Design the link between the sideways hip hinge and the twisting thigh of a tool-carrying exoskeleton; 200 are needed a year. Measured from the hinge's 12 mm fore-and-aft pin, the fork above is 22 mm wide, with cheeks rounded to a 15 mm radius about the pin and a flat floor 16 mm up that reaches 28 mm both inboard and outboard. The pin runs in two flanged bushes, 14 mm outside and 9 long, with 1 mm flanges. The leg must stop at 12° inward, on an acetal button (head 20 x 3, stem 6 x 5) centred 18 mm from the pin, and at 30° outward.

From below comes a 22 mm spindle, 52 mm long above its shoulder, in two bushes of 25 mm outside and 15 long. A 3 mm thrust washer lies on its shoulder, 76.5 mm below the pin. A 7.53 mm cross pin, 32 long, sits 48.6 mm below the hinge pin and must swing 20° each way. The loads are 1,100 N up the leg, 160 N m against the inward stop and 30 N m of twist, in grit and rain.

The part is an eye on top of a barrel, with their axes at right angles. I mill the profile from 7075 plate and then turn and bore the barrel, so no tooling is needed. The eye is 19.8 mm thick, which leaves 0.2 mm of end play between the bush flanges and the fork.

An ear reaches inboard to carry the button. At 18 mm the 160 N m becomes 8.9 kN, so the ear is as thick as the eye. Its face is tilted 12°, so the button lands flat on the fork's floor. The opposite flank is cut to land at 30°.

The barrel is 34 mm outside and bored 25 mm for 50 mm, with room for one bush at each end and the cross pin between them. Two slots, 8 mm wide and 17.7 long, let the pin swing, and their ends stop it. They face fore and aft, where sideways bending is low, and cost the section only about a tenth of its stiffness.

The model, in FreeCAD:

```python
"""Twist housing. An eye for the abduction pin, on a barrel for the spindle's bushes."""

import math
import FreeCAD as App
import Part
from FreeCAD import Vector

OUTER_D = 30
STUB, RUN_OUT = 32, 1  # where the barrel's turning runs into the head: the cut's outer radius, and its depth
LEAD = 0.5
EDGE = 1  # chamfer of edges that show
FORK_GAP = 22
BUSH_D = 14
BUSH_FLANGE = (20, 1)
EYE_PLAY = 0.2  # along the pin, between the bushes' flanges and the fork
EYE_T = FORK_GAP - 2 * BUSH_FLANGE[1] - EYE_PLAY
BUTTON_HEAD, BUTTON_STEM, BUTTON_HOLE = (20, 3), (6, 5), 7  # the hard stop that carries the frame on one leg
ABDUCTION, ADDUCTION = 30, 12  # on its stop, the shoe stands under the middle of the body
TWIST = 20
COLLAR_D = 34
TWIST_BUSH_D = 25
HOUSING_BORE_L = 50
HOUSING_DRILL = 21
TWIST_HOLE = 7.5
TWIST_SLOT = 8
TWIST_PIN = (TWIST_HOLE + 0.03, 32)
ABDUCTION_FLOOR = 16
BUTTON_AT = 18
EAR_FACE, LEDGE = ABDUCTION_FLOOR - BUTTON_HEAD[1], BUTTON_AT + BUTTON_HEAD[0] / 2  # the fork's floor reaches out over the whole button
HOUSING_D, HOUSING_STUB, HOUSING_NECK, HOUSING_L = COLLAR_D, COLLAR_D + 1, 18, 73.5  # the barrel, and its ends below the pivot


def on(angle, out, along=0):
    """The point that lies so far out at an angle."""
    c, s = math.cos(math.radians(angle)), math.sin(math.radians(angle))
    return out * c - along * s, out * s + along * c


def contour(*circles):
    """A face whose edge runs anticlockwise round circles (x, y, r) as a belt runs round pulleys; r is 0 at a corner and negative in a hollow."""
    runs, edges = [], []
    following = circles[1:] + circles[:1]
    for (x0, y0, r0), (x1, y1, r1) in zip(circles, following):
        way = math.atan2(y1 - y0, x1 - x0) - math.asin(round((r1 - r0) / math.hypot(x1 - x0, y1 - y0), 12))
        right = Vector(math.sin(way), -math.cos(way), 0)
        runs.append((Vector(x0, y0, 0) + right * r0, Vector(x1, y1, 0) + right * r1, right))
    for (a, b, right), (c, _, next_right), (x, y, r) in zip(runs, runs[1:] + runs[:1], following):
        if (b - a).Length > 1e-4:
            edges.append(Part.LineSegment(a, b).toShape())
        if (c - b).Length > 1e-4:
            middle = Vector(x, y, 0) + (right + next_right).normalize() * r
            edges.append(Part.Arc(b, middle, c).toShape())
    return Part.Face(Part.Wire(edges))


def lead_in(d, z, way, size=LEAD):
    """The cone that chamfers a bore's mouth at height z; way is 1 where the mouth looks up."""
    return Part.makeCone(d / 2 - size, d / 2 + size, 2 * size, Vector(0, 0, z - 2 * size * way), Vector(0, 0, way))


def rod(d, centre, way, length):
    """What a drill takes out: a cylinder about its middle."""
    return Part.makeCylinder(d / 2, length, centre - way * (length / 2), way)


def turned(profile):
    """A round piece about the barrel's axis, from points (radius, distance below the pivot)."""
    points = [Vector(radius, -below, 0) for radius, below in profile]
    face = Part.Face(Part.makePolygon(points + points[:1]))
    return face.revolve(Vector(0, 0, 0), Vector(0, 1, 0), 360)


def housing_outline():
    """x points inboard. The ear's button meets the floor of the fork as the leg goes in, and the other flank as it goes out."""
    inward, outward, half = 90 - ADDUCTION, 90 + ABDUCTION, HOUSING_STUB / 2
    return contour((-half, -HOUSING_NECK, 0), (half, -HOUSING_NECK, 0), (half + 10, -HOUSING_NECK, -10),
                   (*on(inward, EAR_FACE - 6, 3 - LEDGE), 3), (*on(inward, EAR_FACE - 1, 1 - LEDGE), 1),
                   (*on(inward, EAR_FACE - 10, 3), 10), (*on(outward, ABDUCTION_FLOOR - 2, 8), 2),
                   (*on(outward, ABDUCTION_FLOOR - 2, 12), 2), (-half - 7.5, -8, -7.5))


def housing_profile():
    """(radius, distance below the pivot), from the barrel's mouth."""
    return [(HOUSING_D / 2 - EDGE, HOUSING_L), (HOUSING_D / 2, HOUSING_L - EDGE), (HOUSING_D / 2, HOUSING_NECK)]


def twist_slot():
    """Half the length of the slots, whose ends stop the pin."""
    return on(TWIST, TWIST_PIN[1] / 2 - LEAD, TWIST_PIN[0] / 2)[1]


floor, r = HOUSING_L - HOUSING_BORE_L, TWIST_BUSH_D / 2
inside = [(0, floor - 0.3 * HOUSING_DRILL), (HOUSING_DRILL / 2, floor), (r, floor), (r, HOUSING_L - LEAD), (r + LEAD, HOUSING_L), (0, HOUSING_L)]

head = housing_outline().translated(Vector(0, 0, -EYE_T / 2)).extrude(Vector(0, 0, EYE_T))
barrel = turned([(0, HOUSING_L), *housing_profile(), (0, HOUSING_NECK)])
housing = head.fuse(barrel).removeSplitter()
housing = housing.cut(turned(inside))

run_out = turned([(HOUSING_D / 2, HOUSING_NECK - RUN_OUT), (STUB, HOUSING_NECK - RUN_OUT), (STUB, HOUSING_NECK), (HOUSING_D / 2, HOUSING_NECK)])
housing = housing.cut(run_out)

housing = housing.cut(rod(BUSH_D, Vector(0, 0, 0), Vector(0, 0, 1), 2 * EYE_T))
for way in (1, -1):
    housing = housing.cut(lead_in(BUSH_D, way * EYE_T / 2, way))

button_hole = rod(BUTTON_STEM[0], Vector(BUTTON_AT, EAR_FACE, 0), Vector(0, 1, 0), 2 * BUTTON_HOLE)
button_hole.rotate(Vector(0, 0, 0), Vector(0, 0, 1), -ADDUCTION)
housing = housing.cut(button_hole)

y, end, half = HOUSING_BORE_L / 2 - HOUSING_L, twist_slot(), TWIST_SLOT / 2
straight = end - half
slot = Part.Wire([
    Part.LineSegment(Vector(-straight, y - half, -OUTER_D), Vector(straight, y - half, -OUTER_D)).toShape(),
    Part.Arc(Vector(straight, y - half, -OUTER_D), Vector(end, y, -OUTER_D), Vector(straight, y + half, -OUTER_D)).toShape(),
    Part.LineSegment(Vector(straight, y + half, -OUTER_D), Vector(-straight, y + half, -OUTER_D)).toShape(),
    Part.Arc(Vector(-straight, y + half, -OUTER_D), Vector(-end, y, -OUTER_D), Vector(-straight, y - half, -OUTER_D)).toShape(),
])
housing = housing.cut(Part.Face(slot).extrude(Vector(0, 0, 2 * OUTER_D)))

result = housing.removeSplitter()
Part.show(result)
```
